This is the right one of two uprights that carry an exoskeleton's vest above its waist frame, each bent fore and aft by 40 N m at the foot; 200 a year. From the midpoint between the hips (x left, y rearward, z up), its foot bolts to a plate at y 129 by M5 screws at x −20.5, z −16 and 26, and takes a lumbar plate at y 119 by M4 screws at x −20.5, z −31 and 8. Behind it, at y 129, a cross plate has M3 threads at (−39, 274) and (−39, 442), and a cable clip needs an M3 screw at (−43, 160), while a slider for the vest travels between z 345 and 450 in a channel that ends at x −60.9 and spans y 118.6 to 129.4.

The slider's channel leaves room for a rail 10 mm thick with 0.4 mm of play on each face. At 29 mm wide, the section across the 5.5 mm foot hole has a modulus of 23.5 × 10² / 6 = 392 mm³, so 40 N m gives 102 MPa. Just above, the pattern in the front leaves about 315 mm³, or 127 MPa. I take 7075 for its margin, and mill the rail from plate because its line bends sideways and both faces are worked.

The foot is centred on its screws at x −20.5. Above z 97 the rail slants out to −52, then settles at −46 from z 300, which puts its outer edge at −60.5 and gives the slider a wide, straight track.

The back stays solid up to z 170, where the moment is greatest. Higher up come pockets 5 and 6 mm deep, then a window right through. The M3 heads sink 3 mm into the front, so the slider passes over the one at z 442; the other two lie below its travel. Two grooves, two rows of shallow triangles and a mark at the foot pattern the front.

CAD program (FreeCAD, mm):

```python
"""Right spine rail."""

import math
import FreeCAD as App
import Part
from FreeCAD import Vector

SIDES = 1, -1
CLEAR = {3: 3.4, 5: 5.5}  # clearance holes
RAIL_SCREWS = [(20.5, 26), (20.5, -16)]
LUMBAR_SCREWS = [(20.5, 8), (20.5, -31)]
RAIL_Y, RAIL_T, RAIL_W = 119, 10, 29
RAIL_LINE = [(20.5, -39), (20.5, 97), (52, 148), (52, 236), (46, 300), (46, 455)]
RAIL_BEND, RAIL_COUNTERBORE = 36, 3
GROOVE_AT, GROOVE_W, GROOVE_DEPTH, GROOVE_SPAN = 3, 2.4, 1.5, (42, 330)
TRUSS_AT, TRUSS_H, TRUSS_PITCH, TRUSS_DEPTH = 9.4, 8.4, 8, 2
RAIL_POCKETS = [(170, 266, 16, 5), (282, 332, 21, 6), (340, 434, 21, RAIL_T)]  # from, to, width and depth; solid lower down, where the moment is greatest
FOOT_MARK = (36, 18, 0.6)  # the bone-shaped recess under the grooves: height, length and depth
BRIDGE_SCREWS = [(39, 274), (39, 442)]
LEAD_CLIP_HOLE = (43, 160)
ORIGIN = Vector(0, 0, 0)
WAYS = {"x": Vector(1, 0, 0), "y": Vector(0, 1, 0), "z": Vector(0, 0, 1)}


def outline(corners):
    """A face through corners (x, y) or (x, y, radius)."""
    spots, turns = [Vector(c[0], c[1], 0) for c in corners], []
    for k, (here, corner) in enumerate(zip(spots, corners)):
        back, on = (spots[k - 1] - here).normalize(), (spots[(k + 1) % len(spots)] - here).normalize()
        if len(corner) > 2:
            half = back.getAngle(on) / 2
            reach = corner[2] / math.tan(half)
            turns.append((here + back * reach, here + (back + on).normalize() * (corner[2] * (1 / math.sin(half) - 1)), here + on * reach))
        else:
            turns.append((here,))
    edges = []
    for turn, following in zip(turns, turns[1:] + turns[:1]):
        if len(turn) == 3:
            edges.append(Part.Arc(*turn).toShape())
        if (following[0] - turn[-1]).Length > 1e-6:
            edges.append(Part.LineSegment(turn[-1], following[0]).toShape())
    return Part.Face(Part.Wire(edges))


def prism(face, start, end):
    """Stands an (x, z) face upright and extrudes it along y, from start to end."""
    upright = face.rotated(ORIGIN, WAYS["x"], 90).translated(Vector(0, start, 0))
    return upright.extrude(Vector(0, end - start, 0))


def pocket(shape, faces, start, end):
    return shape.cut([prism(f, start, end) for f in faces])


def holes(shape, places, d, start, end):
    return shape.cut([Part.makeCylinder(d / 2, end - start, Vector(x, start, z), WAYS["y"]) for x, z in places])


def rail_x(z):
    return next(a[0] + (b[0] - a[0]) * (z - a[1]) / (b[1] - a[1]) for a, b in zip(RAIL_LINE, RAIL_LINE[1:]) if z <= b[1])


def rail_strip(middle, width, span, end_radius):
    """A strip that follows the rail's line between two heights."""
    line = [Vector(rail_x(span[0]), span[0], 0), *(Vector(*p, 0) for p in RAIL_LINE if span[0] < p[1] < span[1]), Vector(rail_x(span[1]), span[1], 0)]
    ways, edges = [(b - a).normalize() for a, b in zip(line, line[1:])], []
    for out in (middle + width / 2, middle - width / 2):
        edges.append([])
        for k, here in enumerate(line):
            a, b = ways[max(k - 1, 0)], ways[min(k, len(ways) - 1)]
            corner = here + (a + b).cross(WAYS["z"]) * (out / (1 + a.dot(b)))
            at_end = k in (0, len(line) - 1)
            edges[-1].append((corner.x, corner.y, end_radius if at_end else RAIL_BEND + math.copysign(1, a.cross(b).z) * out))
    return outline(edges[0] + edges[1][::-1])


def truss_places():
    """(x, z, turn) of the triangular pockets along both edges of a rail."""
    places = []
    line = [Vector(*p, 0) for p in RAIL_LINE]
    for a, b in zip(line, line[1:]):
        way, count = (b - a).normalize(), int(((b - a).Length - 8) / TRUSS_PITCH)
        for side in SIDES:
            for k in range(count):
                at = (a + b) * 0.5 + way * (TRUSS_PITCH * (k - (count - 1) / 2)) + way.cross(WAYS["z"]) * (side * TRUSS_AT)
                if GROOVE_SPAN[0] < at.y < GROOVE_SPAN[1] and all((at - Vector(*p, 0)).Length > 8 for p in (LEAD_CLIP_HOLE, BRIDGE_SCREWS[0])):
                    places.append((at.x, at.y, math.degrees(math.atan2(way.y, way.x)) + 180 * ((k + (side < 0)) % 2)))
    return places


TRUSS_CELL = [(-6, 0.7 - TRUSS_H / 2, 1.1), (6, 0.7 - TRUSS_H / 2, 1.1), (0, 0.3 + TRUSS_H / 2, 1.1)]


def truss_cells():
    cell = outline(TRUSS_CELL)
    return [cell.rotated(ORIGIN, WAYS["z"], turn).translated(Vector(x, z, 0)) for x, z, turn in truss_places()]


def rail_grooves():
    return [rail_strip(side * GROOVE_AT, GROOVE_W, GROOVE_SPAN, 1.1) for side in SIDES]


def rail_pockets():
    return [(rail_strip(0, width, span, 6), depth) for *span, width, depth in RAIL_POCKETS]


def foot_mark():
    z, length, _ = FOOT_MARK
    end = [(length / 2 - 6, -1.3, 2), (length / 2, -4, 1.5), (length / 2, 4, 1.5), (length / 2 - 6, 1.3, 2)]
    return outline(end + [(-x, -y, r) for x, y, r in end]).translated(Vector(rail_x(z), z, 0))


def make_left_spine_rail():
    back = RAIL_Y + RAIL_T
    rail = prism(rail_strip(0, RAIL_W, (RAIL_LINE[0][1], RAIL_LINE[-1][1]), 4), RAIL_Y, back)
    rail = pocket(rail, rail_grooves(), RAIL_Y, RAIL_Y + GROOVE_DEPTH)
    rail = pocket(rail, truss_cells(), RAIL_Y, RAIL_Y + TRUSS_DEPTH)
    rail = pocket(rail, [foot_mark()], RAIL_Y, RAIL_Y + FOOT_MARK[2])
    for face, depth in rail_pockets():
        rail = pocket(rail, [face], back - depth, back)
    rail = holes(rail, RAIL_SCREWS, CLEAR[5], RAIL_Y, back)
    rail = holes(rail, LUMBAR_SCREWS, 4, RAIL_Y, back)
    rail = holes(rail, BRIDGE_SCREWS + [LEAD_CLIP_HOLE], CLEAR[3], RAIL_Y, back)
    rail = holes(rail, BRIDGE_SCREWS + [LEAD_CLIP_HOLE], 6.4, RAIL_Y, RAIL_Y + RAIL_COUNTERBORE)
    return rail.removeSplitter()


piece = make_left_spine_rail()

result = piece.mirror(ORIGIN, WAYS["x"])
Part.show(result)
```
